Please design the front end of a small toy car. It hinges up by 80 degrees to uncover a robot's head, and must stay where it is left (0.3 N mm).

Datum: hinge pin axis at the middle plane; x forward, z up.

- Pin: 1.5 mm. The link it runs in leaves gaps at |y| 8.75 to 14.35. Between them the link has round knuckles of radius 1.85, from |y| 1.1 to 8.75, which you may rub on, except where a 1.6 wide groove for the pin opens downward, 30 degrees to the rear. At each end, |y| 18.6 to 22.3, a cheek of the link hangs to z -3.6; its front edge runs from x -0.6, z -3.5 up to x 0.6, z -1.5.
- Lip, screwed on from below: top face at z -12.6; two 2 x 6 screws at x 3.1, y ±12.7, with 5 mm of thread for you. Round recesses there, 4.5 across and 0.3 deep, take your part.
- The lip's grille stands in your front face: |y| up to 6.65, top at z -4.0.
- Head behind you: |y| up to 6.1, forward to x 1.2; its top, a crest 1.4 wide, falls from z -2.4 at x -2.4 to z -3.3 at x -1.0 and z -3.5 at x 0.5. Beside the crest, up to |y| 3.2, the head is flat at z -3.4.
- Front wheels: radius 9 about x -13.1, z -13.9, |y| 18.3 to 24.3.

A child may pull it with 67 N. Volume is 100,000 a year.

A hollow ABS moulding suits a visible panel that must be light on its hinge. Its skin is about 1.6 mm, and thicker where the front leans out. The outside slopes, but the inner front and corner walls are nearly upright, so the core draws straight down. A front slide forms the overhanging face.

Two knuckles of radius 1.85 mm, each 5.3 mm long, fit the link's gaps with 0.15 mm a side. Their 1.56 mm bores run free, because a tight ABS eye would relax or crack.

The hold comes from a spring bar instead. It hangs between the knuckles, 17.8 mm long, 2.7 wide and 1.05 thick, just above the head, where a groove thins it to 0.85. Two teeth on it stand 0.19 mm into the link's inner knuckles. The long span lets the bar give that much at about 19 MPa, with 2.0 N on each tooth (ABS of 2300 MPa, ends built in). That is over two fifths of ABS's yield, so the bar will relax. A third of the force, at a friction of 0.2, still holds 2 x 0.65 x 0.2 x 1.85 = 0.5 N mm, 1.6 times the need.

The groove gives the bar room below. Its middle sinks just over 0.2 mm when sprung, and the head's crest would be only 0.23 mm under a plain bar, so they could touch. The head's flat top beside the crest is only 0.12 mm lower. So the groove is 7 mm wide and 0.2 mm deep, over both, and about 0.2 mm stays free above the crest. A plain bar would press harder, with 2.5 N on each tooth, but the hold doesn't need it.

Two tapered bosses reach 0.3 mm into the lip's recesses, so they locate it before the screws go in. The front is open over |y| 6.8 for the grille, and the back is cut away for wheels and link, and open to the head.

The part in CadQuery (millimetres):

```python
"""Nose. The origin is on the floor, midway between the car's axles; the hinge pin lies at x 42.11, z 22.89."""

import math
import cadquery as cq

WALL = 1.6
DRAFT = 0.6
LEAD_IN = 0.3
COWL_PIN = (1.5, 37.7, 2.3, 0.5, 2.2)
EYE_PLAY = 0.06
COWL_EYE_D = COWL_PIN[0] + EYE_PLAY
NOSE_PRESS = 0.19
PILOT_D = 1.6
BOSS_D = 4.2
DOOR_Y = 20.4
FLARE_Y = 22.3
FRONT_ARCH = [(17.5, 3), (17.5, 10.7, 1), (22.4, 20.1, 2), (35.4, 20.1, 2.5), (38.1, 18.1, 2), (41.7, 10.7), (41.7, 3)]
REAR_PIN, LINK_L, LINK_TILT = (37.5, 25.5), 5.3, 29.5
FRONT_PIN = (REAR_PIN[0] + LINK_L * math.cos(math.radians(LINK_TILT)), REAR_PIN[1] - LINK_L * math.sin(math.radians(LINK_TILT)))
NOSE_KNUCKLE_R = 1.85
NOSE_KNUCKLE_Y = (8.9, 14.2)
BAR_X, BAR_Z, BAR_TOOTH_Y, BAR_TOOTH_LEAN = (41.3, 44), (19.8, 20.85), (1.4, 2.8), 25  # the nose's spring bar, with two teeth under the link
BAR_GROOVE_W, BAR_GROOVE_DEPTH = 7, 0.2  # in the bar's underside, as its middle sinks toward the head when sprung
NOSE_Z, BONNET, BONNET_FALL = 10.3, (44.5, 24), 0.25
NOSE_TIP, NOSE_CHIN_X, BROW_X = (54, 19.6), 52.6, 53
NOSE_CORNER = (50.2, 20.3, 22.6), (48.1, 20.3, NOSE_Z), (52.6, 14.7, NOSE_Z)
NOSE_BACK = [(37.3, 12), (37.3, 19.1), (41.75, 19.1), (42.7, 20.7), (43.7, 21.4), (44.2, 22.4), BONNET]
NOSE_FLARE = [(36, 21), (37.7, 21), (42.9, NOSE_Z), (36, NOSE_Z)], (0, 1.3, 0, 0)
GRILLE_Y, GRILLE_TOP = 6.8, 19
LAMP_X, LAMP_Z, INTAKE_Y, INTAKE_Z = (43, 49.4), 19.2, (7.8, 13.6), (11.7, 13.3)
LIP_BOSS = (45.2, 12.7)
NOSE_SLATS, NOSE_SLAT_Y, NOSE_SLAT_H = (16.1, 17.7), 13.6, 0.5


def frustum(near, far):
    """A solid between two polygons with equally many corners."""
    rings = [near, far] + [[near[i - 1], near[i], far[i], far[i - 1]] for i in range(len(near))]
    faces = [cq.Face.makeFromWires(cq.Wire.makePolygon(ring, close=True)) for ring in rings]
    return cq.Workplane(obj=cq.Solid.makeSolid(cq.Shell.makeShell(faces)))


def drafted_pin(centre, way, d, length, angle=DRAFT):
    """A round pin that narrows along way."""
    tip_r = d / 2 - length * math.tan(math.radians(angle))
    return cq.Workplane(obj=cq.Solid.makeCone(d / 2, tip_r, length, cq.Vector(centre), cq.Vector(way)))


def flare(face_points, spreads):
    """Corners of a wheel arch flare, whose edges each spread by their own amount from its face down to the flank."""
    lines = []
    for a, b, spread in zip(face_points, face_points[1:] + face_points[:1], spreads):
        normal = cq.Vector(a[1] - b[1], b[0] - a[0], 0).normalized()
        lines.append((normal, normal.dot(cq.Vector(a[0], a[1], 0)) + spread))
    feet = [((d * m.y - e * n.y) / n.cross(m).z, (e * n.x - d * m.x) / n.cross(m).z) for (n, d), (m, e) in zip(lines[-1:] + lines, lines)]
    return [(x, FLARE_Y, z) for x, z in face_points], [(x, DOOR_Y - 0.3, z) for x, z in feet]


def nose_planes(inset=0.0):
    """Bonnet, brow, front and the two corner facets."""
    brow = cq.Vector(BROW_X, 0, BONNET[1] - BONNET_FALL * (BROW_X - BONNET[0]))
    tip, chin = cq.Vector(NOSE_TIP[0], 0, NOSE_TIP[1]), cq.Vector(NOSE_CHIN_X, 0, NOSE_Z)
    a, b, c = (cq.Vector(p) for p in NOSE_CORNER)
    across = cq.Vector(0, 1, 0)
    corner = (a - b).cross(c - b)
    planes = [(brow, cq.Vector(BONNET_FALL, 0, 1)), (tip, (tip - brow).cross(across)), (tip, (chin - tip).cross(across)),
              (a, corner), (cq.Vector(a.x, -a.y, a.z), cq.Vector(corner.x, -corner.y, corner.z))]
    return [cq.Plane(origin - normal.normalized() * inset, normal=normal) for origin, normal in planes]


def under(solid, *planes):
    """What is left of a solid behind all these planes."""
    for plane in planes:
        solid = solid.cut(cq.Workplane(plane).box(200, 200, 100, centered=(True, True, False)))
    return solid


def block(x0, x1, y0, y1, z0, z1):
    return cq.Workplane("XY").box(x1 - x0, y1 - y0, z1 - z0, centered=False).translate((x0, y0, z0))


def countersink(mouth, way, bore):
    """The lead-in of a bore that runs along way from this point."""
    start = cq.Vector(mouth) - cq.Vector(way) * LEAD_IN
    return cq.Workplane(obj=cq.Solid.makeCone(bore / 2 + 2 * LEAD_IN, bore / 2 - LEAD_IN / 3, 7 * LEAD_IN / 3, start, cq.Vector(way)))


def nose_skin(inset):
    """The room inside has upright walls, so that its core draws downward."""
    planes = nose_planes(inset)
    if inset:
        for i, p in enumerate(planes[2:], 2):
            drop = NOSE_Z - p.origin.z
            planes[i] = cq.Plane(p.origin + cq.Vector(-drop * p.zDir.z / p.zDir.x, 0, drop), normal=(p.zDir.x, p.zDir.y, 0.015))
    x0, x1 = 35 - inset, 56
    prism = (
        cq.Workplane("XY", origin=((x0 + x1) / 2, 0, NOSE_Z - inset))
        .rect(x1 - x0, 2 * (DOOR_Y - inset))
        .extrude(20, taper=DRAFT)
    )
    return under(prism, *planes)


nose = nose_skin(0)
nose = nose.edges().filter(lambda e: e.Center().z > NOSE_Z + 1 and e.Center().x > 40).fillet(0.6)

# headlamp crease, and the slats and intakes beside the grille
slat_floor = under(block(40, 57, -22, 22, 0, 30), *nose_planes(0.25))
for z in NOSE_SLATS:
    nose = nose.cut(block(LAMP_X[1], 56, -NOSE_SLAT_Y, NOSE_SLAT_Y, z, z + NOSE_SLAT_H).cut(slat_floor))
crease_floor = under(block(40, 57, -22, 22, 0, 30), *nose_planes(0.2))
nose = nose.cut(block(LAMP_X[1], 56, -21, 21, LAMP_Z, LAMP_Z + 0.5).cut(block(48, 57, -11, 11, 0, 30)).cut(crease_floor))
for side in (1, -1):
    # a step on the flank
    step = []
    for z in (LAMP_Z, LAMP_Z + 6):
        grow = (z - LAMP_Z) * math.tan(math.radians(1))
        x0, x1 = LAMP_X[0] - grow, 52 + grow
        y0, y1 = side * (DOOR_Y - 0.3 - grow), side * (22 + grow)
        step.append([(x0, y0, z), (x1, y0, z), (x1, y1, z), (x0, y1, z)])
    nose = nose.cut(frustum(*step))
    intake = [(side * INTAKE_Y[0], INTAKE_Z[0]), (side * INTAKE_Y[1], INTAKE_Z[0]), (side * (INTAKE_Y[1] - 2), INTAKE_Z[1]), (side * INTAKE_Y[0], INTAKE_Z[1])]
    nose = nose.cut(cq.Workplane("YZ", origin=(NOSE_CHIN_X - 0.2, 0, 0)).polyline(intake).close().extrude(3))
    nose = nose.union(frustum(*([(x, side * y, z) for x, y, z in ring] for ring in flare(*NOSE_FLARE))))
    nose = nose.union(frustum(
        [(42, side * FLARE_Y, NOSE_Z), (42, side * 20.1, NOSE_Z), (48, side * 20.1, NOSE_Z)],
        [(42, side * FLARE_Y, 11), (42, side * 20.1, 12.6), (48, side * 20.1, 11)],
    ))
nose = nose.cut(nose_skin(WALL))

for side in (1, -1):  # screw bosses for the lip
    x, y = LIP_BOSS[0], side * LIP_BOSS[1]
    boss = drafted_pin((x, y, 25), (0, 0, -1), BOSS_D + 0.3, 25 - (NOSE_Z - 0.3))
    nose = nose.union(under(boss, nose_planes(0.7)[0]))
    nose = nose.cut(drafted_pin((x, y, NOSE_Z - 0.3), (0, 0, 1), PILOT_D + 0.04, 8, 0.5))

back = [*NOSE_BACK, (BONNET[0] + 0.1, 30), (30, 30), (30, NOSE_BACK[0][1])]
nose = nose.cut(cq.Workplane("XZ").polyline(back).close().extrude(24, both=True))
arch = cq.Sketch().polygon([p[:2] for p in FRONT_ARCH + FRONT_ARCH[:1]])
for x, z, *radius in FRONT_ARCH:
    if radius:
        arch = arch.reset().vertices(cq.selectors.NearestToPointSelector((x, z, 0))).fillet(radius[0])
nose = nose.cut(cq.Workplane("XZ").placeSketch(arch.reset()).extrude(24, both=True))
nose = nose.cut(block(49, 56, -GRILLE_Y, GRILLE_Y, 5, GRILLE_TOP))

x, z = FRONT_PIN
y0, y1 = NOSE_KNUCKLE_Y
for side in (1, -1):
    knuckle = (
        cq.Workplane("XZ", origin=(x, side * y0, z))
        .circle(NOSE_KNUCKLE_R)
        .extrude(-side * (y1 - y0))
        .union(block(x, 45.5, *sorted((side * y0, side * y1)), z - NOSE_KNUCKLE_R, 26))
    )
    nose = nose.union(under(knuckle, nose_planes()[0]))
# the spring bar hangs between the knuckles and presses a tooth against each inner knuckle of the link
nose = nose.union(block(*BAR_X, -y0, y0, *BAR_Z))
lean = math.radians(BAR_TOOTH_LEAN)
press = cq.Vector(-math.sin(lean), 0, math.cos(lean))
for side in (1, -1):
    nose = nose.union(block(*BAR_X, *sorted((side * y0, side * (y0 + WALL))), BAR_Z[0], z - 1.2))
    tooth = block(BAR_X[0], BAR_X[1] - 0.3, *sorted(side * y for y in BAR_TOOTH_Y), BAR_Z[0], z - 1.15)
    nose = nose.union(under(tooth, cq.Plane(cq.Vector(x, 0, z) - press * (NOSE_KNUCKLE_R - NOSE_PRESS), normal=press)))
nose = nose.cut(block(BAR_X[0] - 1, BAR_X[1] + 1, -BAR_GROOVE_W / 2, BAR_GROOVE_W / 2, BAR_Z[0] - 1, BAR_Z[0] + BAR_GROOVE_DEPTH))  # clears the head
nose = nose.cut(cq.Workplane("XZ", origin=(x, 0, z)).circle(COWL_EYE_D / 2).extrude(y1, both=True))
nose = nose.cut(countersink((x, y1, z), (0, -1, 0), COWL_EYE_D))

result = nose
```
